Two axes of a camera head are each turned by a worm, which must also hold the head still with the motor off. Positions are along the worm from the wheel's middle.

- Wheel: phosphor bronze, 40 right-hand teeth, module 1, helix 4.4°, pitch radius 20.1 mm, tip radius 21.1 mm; centre distance 26.6 mm.
- Holder: one piece, 48 mm long, bored 16 mm through. A flanged bearing of 5 x 16 x 5 mm sits in each end, from 20 to 25 mm out, its flange against the holder's end face.
- Belt pulley on one end: 5 mm bore, from 26 to 42 mm out, set screw at 29.5 mm.
- Speed up to 400 rpm. A clutch limits the wheel to 3 N m.
- 20 a year.

Hold without power means a small lead angle. One thread with a 3.15 mm lead on a 13 mm pitch diameter gives 4.4°, which matches the wheel and locks under greased friction.

The worm is C45, turned and thread-cut, then induction hardened so that the bronze wears first; the journals are ground.

- **Thread:** 15 mm across, so it passes through the 16 mm bore of the one-piece holder. It is 20 mm long, while wheel and thread overlap over about 17.7 mm. Beside it the shaft drops to 9 mm, below the thread's 10.5 mm root, so the tool can run out.
- **Journals:** 5 mm, with 7 mm shoulders at ±20 mm.
- **Thrust:** 3 N m / 20 mm = 150 N. A clip outside each bearing pulls that bearing's flange against the holder, one for each direction. The grooves are at 25 mm.
- **Pulley end:** it runs out to 42 mm, with a 0.5 mm deep flat under the set screw. The other end stops at 28 mm.

The part in CadQuery (millimetres):

```python
"""Worm."""

import math
import cadquery as cq

CLIP_W, FLAT_W, FLAT_DEEP = 0.75, 6, 0.5  # DIN 6799 grooves; flats for set screws
MODULE = 1
WORM_PD = 13
LEAD = 3.15
WORM_L = 20
JOURNAL_D = 5
HOLDER_L = 48
BELT_Z = -37.5


def tan(angle):
    return math.tan(math.radians(angle))


def lathe(profile):
    """Revolves (radius, z) points about z."""
    return cq.Workplane("XZ").polyline(profile).close().revolve(360, (0, 0, 0), (0, 1, 0))


def groove(d, z, wide):
    """A clip's groove in a shaft on the z axis."""
    return lathe([(d / 2, z), (d / 2 + 2, z), (d / 2 + 2, z + wide), (d / 2, z + wide)])


WORM_SHOULDER, WORM_END = HOLDER_L / 2 - 4, (BELT_Z - 4.5, HOLDER_L / 2 + 4)
WORM_ROOT_W = 0.7  # width of the thread's floor
WORM_GROOVE, WORM_FLAT_Z, WORM_RELIEF = (4, HOLDER_L / 2 + 1), BELT_Z + 8, (9, WORM_SHOULDER - 3)


def worm_half(end, s):
    """From one end to the thread: chamfer, journal, shoulder and run-out."""
    j = JOURNAL_D / 2
    return [(j - 0.4, end), (j, end - s * 0.4), *[(r, s * z) for r, z in (
        (j, WORM_SHOULDER), (3.5, WORM_SHOULDER), (3.5, WORM_RELIEF[1]), (WORM_RELIEF[0] / 2, WORM_RELIEF[1]), (WORM_RELIEF[0] / 2, WORM_L / 2), (WORM_PD / 2 + MODULE, WORM_L / 2))]]


WORM = worm_half(WORM_END[0], -1) + worm_half(WORM_END[1], 1)[::-1]

r, root = WORM_PD / 2 + MODULE, WORM_PD / 2 - 1.25 * MODULE
mouth = WORM_ROOT_W / 2 + (r + 0.3 - root) * tan(20)
turn = (
    cq.Workplane("XZ")
    .polyline([(root, -WORM_ROOT_W / 2), (r + 0.3, -mouth), (r + 0.3, mouth), (root, WORM_ROOT_W / 2)])
    .close()
    .sweep(cq.Workplane(obj=cq.Wire.makeHelix(LEAD, LEAD, root)), isFrenet=True, transition="transformed")
)

worm = lathe([(0, WORM_END[0]), *WORM, (0, WORM_END[1])])
for k in range(-4, 4):
    worm = worm.cut(turn.translate((0, 0, k * LEAD)))
for z in (WORM_GROOVE[1], -WORM_GROOVE[1] - CLIP_W):  # a clip takes the thrust each way
    worm = worm.cut(groove(WORM_GROOVE[0], z, CLIP_W))
# flat for the pulley's set screw
worm = worm.cut(
    cq.Workplane("XY", origin=(0, JOURNAL_D / 2 - FLAT_DEEP, WORM_FLAT_Z))
    .box(6, 1, FLAT_W, centered=(True, False, True))
)

result = worm
```
